- Carries the force of a grapple's cylinder from the piston to a pin eye.
- Datum: the face where the piston bears on the rod. The eye's flat seat is 188 mm from it and is welded on.
- Piston: 20 mm bore through an 18 mm thick hub, then a recess 26 mm deep for an M20 x 1.5 lock nut. Nothing may stand out of the recess. Oil must not leak through the bore.
- Gland: 32 mm bore with a rod seal and a wiper.
- Forces: 62.3 kN push, 46.3 kN pull.
- Pin to pin, the extended cylinder is 427 mm long.
- The rod works outdoors among grit and bark.
- Yearly need: 300.

Grit and a sliding seal call for a hard, smooth skin, so the rod is turned from 42CrMo4, ground and chromed to 31.9 mm. The last 10 mm at the eye, which the wiper never reaches, stay free of chrome, as it would spoil the weld. This steel cracks if it is welded cold, so that end is heated to about 250 °C first and cools slowly afterwards. Buckling is no concern: even taken as a plain rod 427 mm long, its Euler load is over 500 kN.

The pull decides the thin end. The 20 mm spigot has a groove for an O-ring, which stops oil creeping through the piston. At the groove's floor, 16.9 mm across, 46.3 kN makes 206 MPa, well within this steel.

The plain spigot is 17 mm long, 1 mm less than the hub, so the nut clamps the piston and not the end of its own thread. The tail is 43.5 mm long and stops 0.5 mm inside the recess. A 3 mm taper at the shoulder leads the rod through its seals.

The model, in FreeCAD:

```python
"""Piston rod."""

import math
import FreeCAD as App
import Part
from FreeCAD import Vector

WIDE_PIVOT, NARROW_PIVOT = (-188, -10), (182, 8)
ROD_PIN = (-66, 24)
ROD_D = 32
ROD_PLAY = 0.1
ROD_FLAT = 22
CAP_FACE = 50
PISTON_L = 44
NUT_ROOM = (44, 26)
ROD_THREAD = 20
ROD_TAIL = 43.5
ROD_RING_GROOVE = (16.9, -10, -7.3)
ROD_PIN_AT = (WIDE_PIVOT[0] - ROD_PIN[0], WIDE_PIVOT[1] + ROD_PIN[1])
CYLINDER_L = math.dist(ROD_PIN_AT, NARROW_PIVOT)
ROD_L = CYLINDER_L - ROD_FLAT - CAP_FACE - PISTON_L


def profile(points):
    """A face in the XZ plane through points given as (diameter, z)."""
    corners = [Vector(d / 2, 0, z) for d, z in points]
    return Part.Face(Part.makePolygon(corners + corners[:1]))


def section(outside, grooves=()):
    """Half the section of a turned piece: skin as (diameter, z) with z rising, and grooves as (diameter, diameter, from, to)."""
    half = profile(outside + [(0, outside[-1][1]), (0, outside[0][1])])
    for a, b, low, high in grooves:
        half = half.cut(profile([(a, low), (a, high), (b, high), (b, low)]))
    return half.Faces[0]


ROD_SPIGOT_D, ROD_SPIGOT_L = ROD_THREAD - 0.04, PISTON_L - NUT_ROOM[1] - 1
ROD_SKIN = [(ROD_THREAD - 3, -ROD_TAIL), (ROD_SPIGOT_D, 1.5 - ROD_TAIL), (ROD_SPIGOT_D, 0), (ROD_D - 2, 0), (ROD_D - ROD_PLAY, 3), (ROD_D - ROD_PLAY, ROD_L - 1), (ROD_D - 2, ROD_L)]
ROD_RELIEF = (ROD_THREAD - 2.3, -ROD_SPIGOT_L - 3, -ROD_SPIGOT_L)

rod = section(ROD_SKIN, grooves=[(ROD_THREAD, *ROD_RING_GROOVE), (ROD_THREAD, *ROD_RELIEF)])
rod = rod.revolve(Vector(0, 0, 0), Vector(0, 0, 1), 360)

result = rod
Part.show(result)
```
